A robot's upper body stands on one 40 mm square steel column, and this part joins the column to the chassis. Quantity: one a year.

From the column's axis, x is across and y to the rear. The column is welded on top. Underneath lie two 20 mm wide cross tubes at y ±78, with sleeves for M8 bolts at x ±30. The joint must come apart for transport.

A push on the head brings 109 N m about x; a pull on a raised hand brings 113 N m about y.

On each side a wheel motor's gear case stands level with this part. It is 78 mm across, centred at y 0, with its inner face at x ±61. For service it must slide 28 mm inward to free its shaft.

A flat plate is enough, laser-cut from 6.35 mm S235 and 86 x 176 mm overall, so that it covers both cross tubes and all four bolts.

The gear cases come in to x ±33 during service, so the plate is waisted to 56 mm over the middle 100 mm. That leaves 5 mm each side. The waist's corners have a 12 mm radius.

The waist is also where the plate works hardest. The head push puts 109 / 0.156 = 700 N on one pair of bolts, 58 mm from the column's wall. That bends the 56 mm width with 40 N m, or 108 MPa against a yield of 235. The pull on a hand twists the plate ahead of and behind the column with 57 N m each, or about 80 MPa of shear. In 4.76 mm plate the bending stress would be 191 MPa, too close for a welded joint that is pushed daily.

The bolt holes are 9 mm. There is a 26 mm hole in the middle, inside the column.

CAD program (CadQuery, mm):

```python
"""Column foot."""

import cadquery as cq

FOOT_T = 6.35
CLEAR = {3: 3.4, 4: 4.5, 5: 5.5, 6: 6.6, 8: 9, 10: 10.5}
SIDES = (1, -1)
TUBE = 20
CROSS_Y = (78, 176)
FOOT_BOLT_X, FOOT_WAIST = 30, (56, 100)  # the waist lets the wheel motors out

waist = (
    cq.Workplane("XY")
    .pushPoints([(s * FOOT_WAIST[0], 0) for s in SIDES])
    .rect(*FOOT_WAIST)
    .extrude(FOOT_T)
    .edges("|Z")
    .fillet(12)
)

foot = (
    cq.Workplane("XY")
    .rect(2 * FOOT_BOLT_X + 26, 2 * CROSS_Y[0] + TUBE)
    .extrude(FOOT_T)
    .edges("|Z")
    .fillet(6)
    .cut(waist)
    .faces(">Z")
    .workplane(origin=(0, 0, FOOT_T))
    .rarray(2 * FOOT_BOLT_X, 2 * CROSS_Y[0], 2, 2)
    .hole(CLEAR[8])
    .faces(">Z")
    .workplane(origin=(0, 0, FOOT_T))
    .hole(26)
)

result = foot
```
